Behind a window in a motor mount, a 32 mm coupling turns at up to 900 rpm, and fingers must be kept out of it. The window lies in a flat side 57 mm high. Taking the mount's front face and the motor's axis as datum, it runs from 55 to 98 mm along the axis and 14 mm above and below it; the flat side ends at 105 mm, and a flange fills the first 12 mm. Two M3 threads wait at 70 mm, 20 mm above and below the axis. The cover comes off for service, must bear a 50 N push by hand, and is made 24 times a year.

A flat plate is enough, since the mount's side is flat and the coupling stays behind it. I cut it by laser from 2 mm 5052 sheet and tumble it, because hands touch its edges.

It measures 53 x 51 mm with 3 mm corners. That overlaps the window by 5 mm at each end and 11.5 mm above and below, and stops 2 mm short of the motor's end of the mount. The two 3.4 mm holes match the threads, with their centres 5.5 mm from the plate's edge.

A 50 N push across the 28 mm opening gives 50 x 28 / 4 = 350 N mm. Spread over the window's 43 mm, that is about 12 MPa in 2 mm sheet.

The part in build123d (millimetres):

```python
"""Coupling cover. x starts at the mount's front face; the motor's axis lies at y = 0, z = 34, and the mount's flat side at y = -28.5."""

from functools import cache
from build123d import *

UP = (0, 0, 1)
DOWN = (0, 0, -1)
FRONT = (0, -1, 0)
CUT = Mode.SUBTRACT


def about(half, middle=0):
    return (middle - half, middle + half)


def widened(limits, by):
    return (limits[0] - by, limits[1] + by)


def grid(xs, ys, zs):
    """Every point with one of these x, y and z."""
    xs, ys, zs = (v if isinstance(v, tuple) else (v,) for v in (xs, ys, zs))
    return [(x, y, z) for x in xs for y in ys for z in zs]


QUARTER = 6.35
CLEAR = {3: 3.4, 4: 4.5, 5: 5.5, 6: 6.6, QUARTER: 7, 8: 9}
SCREW_Z = 34
MOUNT_W = 57
MOUNT_WINDOW = (55, 98)
WINDOW_COVER_T = 2
WINDOW_SCREWS = grid(70, -MOUNT_W / 2, about(20, SCREW_Z))


def bosses(d, length, places, way=UP, mode=Mode.ADD):
    with Locations(*[Plane(p, z_dir=way) for p in places]):
        Cylinder(d / 2, length, align=(Align.CENTER, Align.CENTER, Align.MIN), mode=mode)


def holes(d, depth, places, way=DOWN):
    bosses(d, depth, places, way, CUT)


def pad(plane, us, vs, radius, amount, mode=Mode.ADD):
    """A rectangle with round corners, extruded from the plane."""
    with BuildSketch(plane) as outline:
        with Locations((sum(us) / 2, sum(vs) / 2)):
            RectangleRounded(us[1] - us[0], vs[1] - vs[0], radius)
    extrude(outline.sketch, amount, dir=plane.z_dir, mode=mode)


def facing(y):
    """Sketch plane of x and z; extrudes to the front."""
    return Plane.XZ.offset(-y)


@cache
def make_coupling_cover():
    with BuildPart() as cover:
        pad(facing(-MOUNT_W / 2), widened(MOUNT_WINDOW, 5), about(MOUNT_W / 2 - 3, SCREW_Z), 3, WINDOW_COVER_T)
        holes(CLEAR[3], WINDOW_COVER_T, WINDOW_SCREWS, FRONT)
    return cover.part


result = make_coupling_cover()
```
